We need the lugs that carry a 6 t machine on its levelling feet. Each projects from a vertical steel wall, with its underside 90 mm above the floor. The foot's M24 stud screws up through the lug, 75 mm out from the wall, and is locked by a nut from below; its pad is 100 mm across. On top of the lug stands a stiffener, centred on the foot, 120 mm wide and reaching 115 mm out.

At some places a cover hangs above, the inner face of its edge 150 mm out from the wall, and the lug should end behind that. With the head at one end of its travel, the worst foot carries about 20 kN. The lugs are at ankle height, among chips and dust. One machine has 14, so we need 280 a year.

The foot pushes up with 20 kN, 75 from the wall. I use S235 plate, 25 thick and 140 wide. Even without the stiffener, the bending stress at the wall is 20000 x 75 / (140 x 25² / 6) = 103 N/mm², less than half the yield point. The same 25 gives the M24 stud one diameter of thread, so no separate nut is needed on top.

The width leaves 10 on each side of the 120 stiffener for its weld. The lug is 130 long: that takes in the stiffener's 115 and stays 20 behind the cover. The two outer corners are rounded to 10, since people's ankles pass there.

The outline is cut by laser, and the hole is drilled and tapped in a jig, because a laser-cut hole is too rough for a thread that sets the machine's level. Long edges are broken by 0.3 so that the paint holds on them.

CAD program (CadQuery, mm):

```python
"""Foot lug."""

import cadquery as cq

EDGE_BREAK = 0.3  # the outline's upper and lower edges are broken so before coating
FOOT_OUT = 75
FOOT_STUD = 24
LUG_L = 130
LUG_W = 140
LUG_T = 25

lug = (
    cq.Workplane("XY")
    .box(LUG_L, LUG_W, LUG_T, centered=(False, True, False))
    .edges("|Z and >X")
    .fillet(10)
    .faces("|Z")
    .edges()
    .chamfer(EDGE_BREAK)
    .faces(">Z")
    .workplane(origin=(FOOT_OUT, 0, 0))
    .hole(FOOT_STUD)  # foot M24
)

result = lug
```
